- The outer half of a dip coater's lift carriage: it carries the crossbar and hides the raised sealing strip.
- Datum: centre of the slider; depth counts forward from the housing's face, which it must not touch.
- Carriage wings: front at depth 6, 60 mm wide, 56 mm high; M3 threads, 5 mm deep, at x = ±26, heights 0 and ±21.
- Crossbar: back at depth 14; four M5 screws 32 × 50 mm apart, reaching 7.6 mm in; two 4 mm locating pins at x = ±16, height 0.
- Two rollers, 8 × 46.4 mm, bored 3.1 mm at the ends: axes at depth 4.55, heights ±48.5.
- The strip, 45 mm wide, arches to depth 6.8 within 20 mm of the centre.
- Upward, the next part is 65.5 mm from the centre at the top of the stroke, and 60.5 mm when the carriage has overrun by 5 mm to its stop.
- Load: 300 N, 50 N m pitching.
- 24 a year.

Between housing and crossbar lie 14 mm, and strip, rollers and threads must share them. The slider is one 6061-T6 block, 60 × 110 × 13 mm, hollowed from behind, which leaves 1 mm to the housing.

It sits over the wings with an 8 mm thick front. The M5 threads run through it, and the screws end 0.4 mm short of the strip's side. Six M3 heads are sunk 4.5 mm, under the crossbar.

A 47 mm channel takes the rollers and leaves side walls of 6.5 mm, in which 3 mm roller pins are pressed. At the rollers it is deepened to leave 1 mm over them. In the middle a pocket 2 mm deep clears the strip's arch by about 1.2 mm, so the strip rubs only on its guide and rollers.

The length follows from the rollers: 48.5 mm plus half a roller, 1 mm of play and a 1.5 mm end wall makes 55 mm each way.

The model, in FreeCAD:

```python
"""Slider. x and z count from its centre, z upward; the housing's face lies at y = -24, and forward is -y."""

import FreeCAD as App
import Part
from FreeCAD import Vector

BODY_W = 60
FRONT = -24
SLIDER_L = 110
SLIDER_FACE = -38
SLIDER_R = 2
SLIDER_UNDER = FRONT - 1
SLIDER_HOLE_X, SLIDER_HOLE_Z = 16, 25
WING_L, WING_FRONT, WING_SCREW_X, WING_SCREW_Z = 56, -30, 26, 21
TROUGH_W = 46
STRIP_T = 0.15
ROLLER_D = 8
ROLLER_Z = 48.5
ROLLER_LIFT = 0.4
ROLLER_PIN = 3
ROLLER_Y = FRONT - STRIP_T - ROLLER_LIFT - ROLLER_D / 2
CHANNEL_W, CHANNEL_R, ROLLER_ROOM, ROLLER_FLOOR = 47, 2.2, 10, -33.5
ARCH_L, ARCH_FLOOR = 40, -32  # near the slider's middle the strip springs into a low arch, which this pocket clears
CLEAR = {2.5: 2.9, 3: 3.4, 4: 4.5, 5: 5.5, 6: 6.6, 8: 9}
COUNTERBORE = {3: 6, 4: 8, 5: 10, 6: 11, 8: 14}
DOWEL_D = 4
PRESS = -0.02
PLAY = 0.05
REAR = (0, 1, 0)
BOTH = (-1, 1)


def drilled(at, into, d, depth):
    """Cylinders for a pattern of like holes: their mouths, the way into the metal, and their sizes."""
    return [Part.makeCylinder(d / 2, depth, Vector(*p), Vector(*into)) for p in at]


def clearance(at, into, m, depth, sunk=0):
    holes = drilled(at, into, CLEAR[m], depth)
    if sunk:
        holes += drilled(at, into, COUNTERBORE[m], sunk)
    return holes


def about(middle, size):
    return middle - size / 2, middle + size / 2


def block(x, z, rear, front, r=0):
    """A block from x[0] to x[1] and from z[0] to z[1], coming forward from rear to front, its corners rounded by r."""
    box = Part.makeBox(x[1] - x[0], rear - front, z[1] - z[0], Vector(x[0], front, z[0]))
    if r:
        corners = [e for e in box.Edges if abs(e.tangentAt(e.FirstParameter).y) > 0.9]
        box = box.makeFillet(r, corners)
    return box


WING_SCREWS = [(s * WING_SCREW_X, k * WING_SCREW_Z) for s in BOTH for k in (-1, 0, 1)]
BAR_SCREWS = [(s * SLIDER_HOLE_X, t * SLIDER_HOLE_Z) for s in BOTH for t in BOTH]
SLIDER_T = WING_FRONT - SLIDER_FACE
SLIDER_WING_HOLES = clearance([(x, SLIDER_FACE, z) for x, z in WING_SCREWS], REAR, 3, SLIDER_T, sunk=4.5)
SLIDER_BAR_HOLES = drilled([(x, SLIDER_FACE, z) for x, z in BAR_SCREWS], REAR, 5, SLIDER_T)
SLIDER_DOWEL_HOLES = drilled([(s * SLIDER_HOLE_X, SLIDER_FACE, 0) for s in BOTH], REAR, DOWEL_D + PRESS, SLIDER_T)
SLIDER_PIN_HOLES = []
for s in BOTH:
    SLIDER_PIN_HOLES += drilled([(s * BODY_W / 2, ROLLER_Y, t * ROLLER_Z) for t in BOTH], (-s, 0, 0), ROLLER_PIN + PRESS, (BODY_W - CHANNEL_W) / 2)


def slider_channel():
    return block(about(0, CHANNEL_W), about(0, 2 * ROLLER_Z + ROLLER_ROOM), SLIDER_UNDER, WING_FRONT, CHANNEL_R)


def slider_roller_room(side):
    return block(about(0, CHANNEL_W), about(side * ROLLER_Z, ROLLER_ROOM), SLIDER_UNDER, ROLLER_FLOOR, CHANNEL_R)


def slider_arch_room():
    return block(about(0, TROUGH_W), about(0, ARCH_L), WING_FRONT, ARCH_FLOOR, CHANNEL_R)


slider = block(about(0, BODY_W), about(0, SLIDER_L), SLIDER_UNDER, SLIDER_FACE, SLIDER_R)
slider = slider.cut(block(about(0, BODY_W), about(0, WING_L + 2 * PLAY), SLIDER_UNDER, WING_FRONT))  # sits over the wings
slider = slider.cut(slider_channel()).removeSplitter()
for side in BOTH:
    slider = slider.cut(slider_roller_room(side))
slider = slider.cut(slider_arch_room()).removeSplitter()
for hole in SLIDER_WING_HOLES + SLIDER_BAR_HOLES + SLIDER_DOWEL_HOLES + SLIDER_PIN_HOLES:
    slider = slider.cut(hole)

result = slider.removeSplitter()
Part.show(result)
```
